- Holds a robot's charging panel at the rear of its chassis and anchors the end of the battery tray.
- Datum: robot axis and floor; x across, y to the rear, in mm.
- Chassis plate: top at height 34.35, M4 threads at (±30, 234.5).
- Charging panel: back at y 251.5, with M4 screws from the rear at x ±39, height 56. Leads come through between x ±26, heights 45 to 67; screwed terminals end 1 mm short of the panel's back. Its switch and charge socket reach in beside the bracket, from x ±47.5 outward.
- Battery tray: rests at height 90, with M4 screws from above at (±30, 217). The battery's weight bears elsewhere.
- A floor sensor with its nut stands at (0, 212), radius 7.5, up to height 46.
- Load: the robot driving on into its dock, 172 N forward at height 56. Its motors could push with 229 N, but its drive wheels carry half of its 35 kg and grip with no more than that weight.
- 3,000 a year.

Three faces at set places, and room for leads between them, suit one bent strip: 1.9 mm steel, 92 mm wide, laser-cut, with two bends and then zinc plated. It forms a C that opens toward the robot's middle.

The foot reaches 26 mm inward and stays 6 mm clear of the sensor's nut. The top reaches 44 mm to carry the tray. Two 10 mm holes in the top lie straight above the foot's screws, so a driver gets through.

A window of 58 × 26 mm passes the leads. It leaves 34 mm of metal, and at its lower edge the docking push gives 172 × 13/(34 × 1.9²/6) = 109 MPa, safe for mild steel sheet, which yields at 140 MPa or more.

Sheet this thin holds few threads, so the panel's and the tray's screws go into pressed-in clinch nuts, in 5.4 mm holes.

CAD program (CadQuery, mm):

```python
"""Dock bracket. Its origin is the brief's (0, 251.5, 34.35): x runs to the rear, y across (toward the brief's -x) and z up."""

import cadquery as cq

WALL = 3
THIN_WALL = 2.5
RIM_Z = 25
CLEAR = {2: 2.4, 3: 3.4, 3.5: 4, 4: 4.5, 5: 5.5, 6: 6.6}  # clearance holes, ISO 273 medium
CLINCH_HOLE = 5.4
DOCK_Z = 56
DOCK_Y = 254
DOCK_SCREW_X = 39
SHEET_R = 1.6
CHASSIS_T = 6.35
CHASSIS_Z = RIM_Z + WALL
CHASSIS_TOP = CHASSIS_Z + CHASSIS_T
RACK_TOP = 90
BATTERY_TRAY_SCREWS = [(-30, 217), (30, 217)]  # x and y from the robot's axis, as in the brief
DOCK_BRACKET_T, DOCK_BRACKET_W, DOCK_BRACKET_Y = 1.9, 92, DOCK_Y - THIN_WALL
DOCK_BRACKET_H = RACK_TOP - CHASSIS_TOP
DOCK_FOOT_HOLES = [(-17, -30), (-17, 30)]

# the bent sheet: along its outside from the foot to the top, then back along its inside
outer_r = SHEET_R + DOCK_BRACKET_T
bracket = (
    cq.Workplane("XZ")
    .moveTo(-26, 0)
    .lineTo(-outer_r, 0)
    .tangentArcPoint((outer_r, outer_r))
    .lineTo(0, DOCK_BRACKET_H - outer_r)
    .tangentArcPoint((-outer_r, outer_r))
    .lineTo(-44, DOCK_BRACKET_H)
    .lineTo(-44, DOCK_BRACKET_H - DOCK_BRACKET_T)
    .lineTo(-outer_r, DOCK_BRACKET_H - DOCK_BRACKET_T)
    .tangentArcPoint((SHEET_R, -SHEET_R))
    .lineTo(-DOCK_BRACKET_T, outer_r)
    .tangentArcPoint((-SHEET_R, -SHEET_R))
    .lineTo(-26, DOCK_BRACKET_T)
    .close()
    .extrude(DOCK_BRACKET_W / 2, both=True)
)

# screw holes in the foot, with wide holes above them for the driver, and the battery tray's holes
bracket = (
    bracket.copyWorkplane(cq.Workplane("XY", origin=(0, 0, DOCK_BRACKET_H)))
    .pushPoints(DOCK_FOOT_HOLES)
    .cboreHole(CLEAR[4], 10, DOCK_BRACKET_T)
    .pushPoints([(y - DOCK_BRACKET_Y, x) for x, y in BATTERY_TRAY_SCREWS])
    .hole(CLINCH_HOLE)
)

# the dock's window and screw holes
window = (
    cq.Sketch()
    .rect(58, 26)
    .vertices()
    .fillet(3)
    .reset()
    .push([(-DOCK_SCREW_X, 0), (DOCK_SCREW_X, 0)])
    .circle(CLINCH_HOLE / 2)
    .reset()
)
bracket = (
    bracket.copyWorkplane(cq.Workplane("YZ", origin=(0, 0, DOCK_Z - CHASSIS_TOP)))
    .placeSketch(window)
    .cutBlind(-DOCK_BRACKET_T)
)

result = bracket
```
